A hand-guided magnetic coil has a housing in two halves that part at y 0; this is the half with y < 0. Origin: on the spigot's axis, 8 mm from the core's middle toward the cable; x along the handle to the cable, z away from the scalp; mm.

- Spigot, 20 across, enters from x −119 to −86. Its M4 screws come from the side at x −110 and −96, heads bearing 13 off the axis.
- Plunger switch, M5, in the spigot's flange at z 15: it reaches from x −125 to −107, and its lead runs on through the nose. The coil's holder keeps it pressed; as the coil is drawn out, the arm's brakes set.
- Iron core: 108 x 60.5 in plan, centred on x −8. Its poles stand 3.1 inside the scalp line, which has two faces sloping 16.5° that meet at z −43. Resin is poured round it later.
- Cable boot at x 154 to 166: neck 18, to be squeezed.
- M3 screws from the other half at x 140, z ±10.5.
- Keypad, 104 x 70, on a flat at z 36; membrane switches, 58 x 20, above and below the handle at x 88.
- The coil weighs 3.7 kg and takes a 35 N push at the scalp face. It touches skin and is disinfected. 200 a year.

The half combines a rounded grip, inner bosses and undercut seats. At 200 a year a mould for it would be dear, so it is sintered in PA12 and painted. PA12 also carries no current beside the windings.

The wall is 2.5 mm. Under the scalp face that leaves about half a millimetre to the core, and a thicker wall would push the core away from the head.

Weight and push act about 94 mm from the spigot's seat: (36 + 35) N × 0.094 m = 6.7 N m. The nose is therefore solid out to the skin from x −119 to −85, and grips the spigot over 33 mm, with two M4 screws from this side. A plain cylinder 37 mm across would hold the spigot too, but the skin widens away from it and is 4 mm clear of it near x −96 (22.5 against 18.5 mm). The screw pockets would then open into the hollow where the leads lie, and disinfectant could run in. The other half needs the same nose, as it has such pockets too.

At the cable end the bore is 17 mm for the 18 mm neck, so closing the halves squeezes it by 0.5 mm on each side. Two seats in the parting face take M3 inserts. A 14 mm boss bears on the core's side and centres it. Flat pads carry the keypad and the switches, with holes for their leads.

The model, in FreeCAD:

```python
"""Front coil shell."""

import math
import FreeCAD as App
import Part
from FreeCAD import Vector

X, Y, Z = Vector(1, 0, 0), Vector(0, 1, 0), Vector(0, 0, 1)
SIDES = (-1, 1)
CLEAR = {3: 3.4, 4: 4.5, 5: 5.5, 6: 6.6, 8: 9, 10: 11, 12: 13.5}


def pos(x, y, z):
    return App.Placement(Vector(x, y, z), App.Rotation())


def aim(at, way):
    """A place at a point, with its z along a way."""
    return App.Placement(Vector(*at), App.Rotation(Z, way))


def raised(places, height):
    return [place * pos(0, 0, height) for place in places]


def both_sides(half):
    """The corners of a symmetric outline from those of its +x half."""
    return [*half, *[(-c[0], *c[1:]) for c in reversed(half) if c[0]]]


def outline(corners, inset=0):
    """A closed outline through (x, z) corners, moved inward by inset; the third number rounds the corner."""
    points = [Vector(c[0], 0, c[1]) for c in corners]
    arcs = []
    for k, point in enumerate(points):
        radius = corners[k][2]
        before = (points[k - 1] - point).normalize()
        after = (points[(k + 1) % len(points)] - point).normalize()
        half = before.getAngle(after) / 2
        inward = (before + after).normalize()
        reach = radius / math.tan(half)
        # the arc keeps its centre when the outline moves
        centre = point + inward * (radius / math.sin(half))
        scale = 1 - inset / radius * math.copysign(1, before.cross(after).y)
        ends = (point + before * reach, centre - inward * radius, point + after * reach)
        arcs.append([centre + (end - centre) * scale for end in ends])
    edges = []
    for k, arc in enumerate(arcs):
        edges.append(Part.Arc(*arc).toShape())
        edges.append(Part.LineSegment(arc[2], arcs[(k + 1) % len(arcs)][0]).toShape())
    return Part.Face(Part.Wire(edges))


def slot(place, length, width, depth):
    """A round-ended block, down the z of a place."""
    c, r = (length - width) / 2, width / 2
    edges = [
        Part.LineSegment(Vector(-c, -r, 0), Vector(c, -r, 0)).toShape(),
        Part.Arc(Vector(c, -r, 0), Vector(c + r, 0, 0), Vector(c, r, 0)).toShape(),
        Part.LineSegment(Vector(c, r, 0), Vector(-c, r, 0)).toShape(),
        Part.Arc(Vector(-c, r, 0), Vector(-c - r, 0, 0), Vector(-c, -r, 0)).toShape(),
    ]
    block = Part.Face(Part.Wire(edges)).extrude(Vector(0, 0, -depth))
    return block.transformed(place.toMatrix())


def drill(places, d, depth, skip=0):
    """Cylinders down the z of each place, from skip under it."""
    pin = Part.makeCylinder(d / 2, depth, Vector(0, 0, -skip - depth))
    return [pin.transformed(place.toMatrix()) for place in places]


BARREL_X = (-192, -125)
SPIGOT_D = 20
NOSE = 34  # length of the solid nose that grips the spigot
NOSE_SCREWS = [aim((x, s * 13, 0), Y * s) for x in (-110, -96) for s in SIDES]
COIL_ROWS = [(-119, 20, 20), (-95, 25, 24), (-60, 37, 32), (-10, 43, 35), (45, 36, 30), (90, 23, 21), (130, 17, 17), (166, 16, 16)]  # x, half depth, half height
COIL_WALL, POD_X, POD_HALF, PAD_Z = 2.5, -8, 42, 36
FACE_Z, WING = -43, (64, -62)  # where the pod's two slanted faces meet, and where each ends
LAMINATION, VARNISH, LAMINATIONS = 0.35, 0.01, 168
CORE_HALF = (LAMINATIONS * (LAMINATION + VARNISH) - VARNISH) / 2
GRIP = 12
BOOT_NECK = 18
BOOT_SQUEEZE = 0.5
GRIP_SCREWS = [aim((140, 5, s * 10.5), Y) for s in SIDES]
GRIP_INSERTS = raised(GRIP_SCREWS, -5)
KEYPAD = (104, 70)
COIL_PORT = (20, 0)  # the leads pass this hole, and the resin is poured through it
SEATED_SWITCH = aim((BARREL_X[1], 0, 15), -X)  # plunger switch in the spigot's flange; the nose has a hole for it and its lead
COIL_PAD = pos(POD_X, 0, PAD_Z)
HANDLE_KEYS = [
    App.Placement(Vector(0, 0, 0), App.Rotation(X, turn)) * App.Placement(Vector(88, 0, 24), App.Rotation(Y, 9))
    for turn in (0, 180)
]


def pod_body(inset):
    """Its two slanted faces meet the scalp."""
    half = POD_HALF - inset
    face = outline(both_sides([(0, FACE_Z, 60), (*WING, 10), (WING[0], -5, 30), (44, PAD_Z, 14)]), inset)
    face.translate(Vector(POD_X, -half, 0))
    pod = face.extrude(Vector(0, 2 * half, 0))
    rims = [e for e in pod.Edges if abs(abs(e.CenterOfMass.y) - half) < 1e-4]
    return pod.makeFillet(7 - inset, rims)


def coil_body(inset):
    """Handle and pod."""
    sections = []
    for x, deep, high in COIL_ROWS:
        side, top = Vector(x, inset - deep, 0), Vector(x, 0, high - inset)
        if deep > high:
            ellipse = Part.Ellipse(side, Vector(x, 0, inset - high), Vector(x, 0, 0))
        else:
            ellipse = Part.Ellipse(top, side, Vector(x, 0, 0))
        sections.append(Part.Wire(ellipse.toShape()))
    handle = Part.makeLoft(sections, True, False, False, 8)
    return handle.fuse(pod_body(inset)).removeSplitter()


def coil_shell():
    """What both halves have, on the front one."""
    shell = coil_body(0)
    pads = [slot(key, 60, 22, 8) for key in HANDLE_KEYS]
    pads.append(slot(COIL_PAD, KEYPAD[0] + 1, KEYPAD[1] - 0.4, 16))  # seat of the keypad
    shell = shell.fuse(pads).removeSplitter()

    # it ends at the nose, which is solid out to the skin and closes the screws' pockets
    behind_nose = Part.makeBox(300, 200, 200, Vector(COIL_ROWS[0][0] + NOSE, -100, -100))
    shell = shell.cut(coil_body(COIL_WALL).common(behind_nose))

    shell = shell.cut(drill([aim((COIL_ROWS[0][0], 0, 0), -X)], SPIGOT_D, NOSE))  # seat of the spigot
    cable_end = [aim((COIL_ROWS[-1][0], 0, 0), X)]
    shell = shell.fuse(drill(cable_end, 29, GRIP)).removeSplitter()  # grip of the cable
    shell = shell.cut(drill(cable_end, BOOT_NECK - 2 * BOOT_SQUEEZE, GRIP))

    skin = coil_body(COIL_WALL / 2)
    bosses = [boss.common(skin) for boss in drill(GRIP_INSERTS, 9, 20)]
    shell = shell.fuse(bosses).removeSplitter()
    bearer = drill([aim((POD_X, 1 - POD_HALF, 11), -Y)], 14, POD_HALF - 1 - CORE_HALF)  # bears on the core
    shell = shell.fuse(bearer).removeSplitter()

    shell = shell.cut(drill(NOSE_SCREWS, CLEAR[4], 5))
    shell = shell.cut(drill(NOSE_SCREWS, 8, 20, -20))
    shell = shell.cut(drill([COIL_PAD * pos(*COIL_PORT, 1)], 10, 8))
    shell = shell.cut(drill([SEATED_SWITCH], CLEAR[5], 42))
    shell = shell.cut(drill([key * pos(-18, 0, 0) for key in HANDLE_KEYS], 4, 9))
    front = Part.makeBox(400, 100, 200, Vector(-200, -100, -100))
    return shell.common(front)


shell = coil_shell()
shell = shell.cut(drill(GRIP_INSERTS, 3 + 1, 7))  # seats of heat-set inserts

result = shell.removeSplitter()
Part.show(result)
```
